- Props the front of a robot's load deck at the centre line, across an open slot from which a lidar looks out.
- It stands between two plates whose facing sides are 192 mm apart. An M6 × 16 screw holds it through each plate, which are 4 mm thick below and 3 mm above.
- The lidar's axis is 60 mm behind it. Whatever width the post has is lost to the scan; up to 12 degrees are acceptable, since a camera covers them.
- On its way it passes round holes of 14 mm in two black mouldings.
- Load: 150 N downward at worst. Uprights elsewhere take the side loads.
- It is in plain sight, indoors, and may get splashed.
- 1,000 a year.

The scan limits the width, and the end threads limit how thin the post can be. A 12 mm round bar shades 2 × atan(6/60) = 11.4 degrees and keeps 3 mm of wall round an M6 thread. A 16 mm bar would shade 15 degrees.

Strength isn't the issue. For a 12 mm steel bar, 192 mm long, Euler's formula gives π² × 210,000 × 1,018 / 192² = 57 kN. That would be 506 MPa, and the steel yields at about 400 MPa, so the bar yields before it buckles. Its smallest section is at the chamfered and tapped ends, π/4 × (11² − 6²) = 67 mm², which yields at about 27 kN. It carries 150 N.

I use bright free-cutting steel, which comes to size and taps cleanly. The bar is sawn, faced to 192 mm, chamfered 0.5 mm and tapped 16 mm deep at both ends. The side stays as drawn.

It is zinc-plated, 5 µm thick, and passivated black to match the mouldings round it. Blackening alone would let the steel rust where it gets splashed. A round section looks the same from all sides, so it needs no alignment. In the 14 mm holes it has 1 mm all round.

The part in FreeCAD (millimetres):

```python
"""Slot post. The slim upright in the slot, which carries the front of the deck."""

import FreeCAD as App
import Part
from FreeCAD import Vector

RECESS_Z = 152
POST_D = 12
DECK_Z = 344
END_THREAD = 16
END_DRILL = 21
UPRIGHT_L = DECK_Z - RECESS_Z
EDGE = 0.5  # lead-in chamfers


def drilled(d, drill, thread, depth):
    """A blind tapped hole below the origin: the thread, then the tap drill and its point."""
    point = 0.3 * drill
    hole = Part.makeCylinder(d / 2, thread, Vector(0, 0, -thread))
    bore = Part.makeCylinder(drill / 2, depth - thread, Vector(0, 0, -depth))
    tip = Part.makeCone(0, drill / 2, point, Vector(0, 0, -depth - point))
    return hole.multiFuse([bore, tip]).removeSplitter()


rod = Part.makeCylinder(POST_D / 2, UPRIGHT_L)
rod = rod.makeChamfer(EDGE, [e for e in rod.Edges if isinstance(e.Curve, Part.Circle)])

hole = drilled(6, 5, END_THREAD, END_DRILL)
rod = rod.cut(hole.rotated(Vector(0, 0, 0), Vector(1, 0, 0), 180))
rod = rod.cut(hole.translated(Vector(0, 0, UPRIGHT_L)))

result = rod
Part.show(result)
```
